We need a weight on the tail of a robot's crank, to offset the upper arm. Take the crank's axis as datum, x forward, y left, z up, in mm, crank level. The weight must give at least 2.4 kN m about that axis.

It hangs on the right of a crank plate whose outer face is y = −184. Four M20 screws come through it at (x, z) = (−660, 165), (−820, 165), (−850, −115) and (−730, −115). The turret and its motors need the space within 480 of the axis; stay inside a radius of 1,100 and short of y = −680. It swings with the crank in brick dust, and a crane has to place it. Our foundry pours no iron wall over 60 thick. One per robot, 100 robots a year.

Weight is all this part sells, so grey iron, sand cast, is the cheap answer. A solid block would be nearly 400 thick across y, and the foundry stops at 60. I therefore cast a shell with walls of about 52 round one stout core, and fill the room with steel shot in resin at about 6 kg a litre. A wide mouth on the crank side lets the core out and the filling in; the crank's plate then stands in front of it.

Filled, it comes to about 391 kg with its centre some 0.7 m behind the axis: 391 × 9.81 × 0.7 = 2.7 kN m. The body is deepest beside the crank plate and tapers outward to y = −603.

Four bosses stand 23 proud of the body, so on that side only they need facing. Each is tapped M20, 40 deep. Four M16 threads on top, 28 deep, take lifting eyes. The filled weight's centre lies some 70 behind the middle of the four and some 45 to the right of it, so that, hung level, one eye takes about 300 of the 391 kg. An M12 eye pulled aslant may take only 240; an M16 eye may take 500. The rough top slopes there by up to 4°, and an eye's collar can't seat on it, so each thread has a spot-face 45 across: the two beside the crank plate at z = 395, the outer two at z = 388. The two levels keep them under 6 deep, so that an eye's ring, 63 across, clears their rims.

The part in CadQuery (millimetres):

```python
"""Counterweight."""

import math
import cadquery as cq

DRAFT = 1  # degrees, on all castings
PITCH = {3: 0.5, 4: 0.7, 5: 0.8, 6: 1, 8: 1.25, 10: 1.5, 12: 1.75, 16: 2, 20: 2.5, 24: 3, 30: 3.5}
TAP_DRILL = {3: 2.5, 4: 3.3, 5: 4.2, 6: 5, 8: 6.8, 10: 8.5, 12: 10.2, 16: 14, 20: 17.5, 24: 21}


def contour(y, corners):
    """A closed line through (x, z, radius) corners, at y."""
    arcs = []
    for k, (*corner, radius) in enumerate(corners):
        here = cq.Vector(*corner)
        back, on = [(cq.Vector(*c[:2]) - here).normalized() for c in (corners[k - 1], corners[(k + 1) % len(corners)])]
        half = back.getAngle(on) / 2
        reach, sag = radius / math.tan(half), radius / math.sin(half) - radius
        arcs.append((here + back * reach, here + (back + on).normalized() * sag, here + on * reach))
    start = arcs[0][0]
    line = cq.Workplane("XZ", origin=(0, y, 0)).moveTo(start.x, start.y)
    for k, (start, middle, end) in enumerate(arcs):
        if k:
            line = line.lineTo(start.x, start.y)
        line = line.threePointArc(middle, end)
    return line.close().val()


def faired(rows, count):
    """So many rows at even steps, on curves that pass through the given ones without overshoot."""
    rates = [[(v - u) / (b[0] - a[0]) for u, v in zip(a, b)] for a, b in zip(rows, rows[1:])]
    slopes = [rates[0], *([2 * p * q / (p + q) if p * q > 0 else 0 for p, q in zip(a, b)] for a, b in zip(rates, rates[1:])), rates[-1]]
    out = []
    for i in range(count):
        s = rows[0][0] + i * (rows[-1][0] - rows[0][0]) / (count - 1)
        k = max(j for j in range(len(rows) - 1) if rows[j][0] <= s)
        h = rows[k + 1][0] - rows[k][0]
        t = (s - rows[k][0]) / h
        out.append([(1 + 2 * t) * (1 - t) ** 2 * a + t * (1 - t) ** 2 * h * p + t * t * (3 - 2 * t) * b + t * t * (t - 1) * h * q
                    for a, b, p, q in zip(rows[k], rows[k + 1], slopes[k], slopes[k + 1])])
    return out


WEIGHT_Y = -184
WEIGHT_SCREWS = [(-660, 165), (-820, 165), (-850, -115), (-730, -115)]
WEIGHT_ROWS = [(-207, [(-515, 400), (-835, 400), (-945, 130), (-955, -150), (-625, -235), (-604, 50), (-515, 180)]),
               (-360, [(-518, 394), (-780, 394), (-885, 130), (-895, -150), (-626, -228), (-608, 52), (-518, 182)]),
               (-490, [(-521, 380), (-725, 380), (-805, 130), (-813, -140), (-628, -205), (-611, 54), (-521, 184)]),
               (-603, [(-524, 290), (-640, 290), (-700, 100), (-706, -110), (-629, -140), (-614, 56), (-524, 186)])]
WEIGHT_RADII = (30, 30, 320, 30, 30, 60, 60)
BALLAST_ROWS = [(-255, [(-568, 346), (-780, 346), (-868, 120), (-880, -110), (-673, -168), (-656, 70), (-568, 197)]),
                (-400, [(-571, 339), (-725, 339), (-800, 120), (-810, -110), (-675, -155), (-660, 72), (-571, 199)]),
                (-490, [(-573, 322), (-682, 322), (-738, 120), (-745, -105), (-677, -130), (-662, 73), (-573, 200)]),
                (-548, [(-574, 280), (-642, 280), (-694, 108), (-702, -90), (-672, -100), (-660, 74), (-574, 201)])]
BALLAST_MOUTH = [(-775, -15, 62), (-745, 65, 62)]


def counterweight_body():
    rows = faired([(-y, *sum(points, ())) for y, points in WEIGHT_ROWS], 10)
    outlines = [contour(-row[0], list(zip(row[1::2], row[2::2], WEIGHT_RADII))) for row in rows]
    return cq.Workplane(obj=cq.Solid.makeLoft(outlines))


def counterweight_skin():
    pads = (
        cq.Workplane("ZX", origin=(0, WEIGHT_Y - 30, 0))
        .pushPoints([(z, x) for x, z in WEIGHT_SCREWS])
        .slot2D(28 + 2 * 21, 2 * 21, 90)
        .extrude(30, taper=DRAFT)
    )
    return counterweight_body().union(pads)


def make_ballast():
    outlines = [contour(y, [(*corner, 12) for corner in corners]) for y, corners in BALLAST_ROWS]
    filling = cq.Workplane(obj=cq.Solid.makeLoft(outlines, True))
    (x0, z0, r), (x1, z1, _) = BALLAST_MOUTH
    mouth = (
        cq.Workplane("XZ", origin=(0, WEIGHT_ROWS[0][0], 0))
        .center((x0 + x1) / 2, (z0 + z1) / 2)
        .slot2D(math.hypot(x1 - x0, z1 - z0) + 2 * r, 2 * r, math.degrees(math.atan2(z1 - z0, x1 - x0)))
        .extrude(WEIGHT_ROWS[0][0] - BALLAST_ROWS[0][0] + 5, taper=DRAFT)
    )
    return filling.union(mouth)


def make_counterweight():
    weight = counterweight_skin().cut(make_ballast())
    # blind threads, drilled three pitches deeper
    weight = (
        weight.copyWorkplane(cq.Workplane("XZ", origin=(0, WEIGHT_Y, 0)))
        .pushPoints(WEIGHT_SCREWS).circle(20 / 2).cutBlind(40)
        .pushPoints(WEIGHT_SCREWS).circle(TAP_DRILL[20] / 2).cutBlind(40 + 3 * PITCH[20])
    )
    eyes = [(-75, 0), (75, 0)]
    for y, z in ((-255, 395), (-395, 388)):  # for M16 lifting eyes: spot-faces that follow the sloping top, to stay clear of the rings
        weight = (
            weight.copyWorkplane(cq.Workplane("XY", origin=(-635, y, z)))
            .pushPoints(eyes).circle(45 / 2).cutBlind(15)
            .pushPoints(eyes).circle(16 / 2).cutBlind(-28)
            .pushPoints(eyes).circle(TAP_DRILL[16] / 2).cutBlind(-34)
        )
    return weight


result = make_counterweight()
```
